Water that creeps along a clutch's shaft or down its cover screws must not reach the greased springs outside the hub. This gasket is clamped between the hub's end face, which starts at a 60 mm recess, and a flat cover face that ends at 81.2 mm diameter. Eight M6 screws pass through on a 72 mm circle, the first at 22.5 degrees, and the cover's 59.9 mm spigot, 1.5 mm long, must still enter the recess by at least 0.8 mm. Nothing moves here; it meets grease and splash water without pressure, and 400 are needed a year.

Two turned faces pulled together by eight screws need only a thin sheet between them. At 0.5 mm it leaves the spigot 1 mm inside the recess. Aramid sheet suits a still joint with grease on one side and water on the other.

The outline follows the clamped faces: 81.2 mm outside, and 60.3 mm inside to clear the spigot. The screw holes are 6.2 mm, which keeps 1.5 mm of sheet to the rim and 2.7 mm to the bore, enough to cut and handle without tearing.

A laser cuts it from flat sheet. For 400 a year a punching die would not pay.

The model, in OpenSCAD:

```openscad
// Cover gasket.

$fn = 96;

gasket_t = 0.5;  // shuts bore and screw holes off from the springs' room
gasket_od = 81.2;
gasket_id = 60.3;
gasket_hole = 6.2;
screw_n = 8;
screw_circle = 72;
screw_at = 22.5;

module gasket() {
    linear_extrude(gasket_t)
        difference() {
            circle(d = gasket_od, $fn = 192);
            circle(d = gasket_id, $fn = 192);
            for (i = [0 : screw_n - 1])
                rotate(screw_at + i * 360 / screw_n)
                    translate([screw_circle / 2, 0])
                        circle(d = gasket_hole);
        }
}

gasket();
```
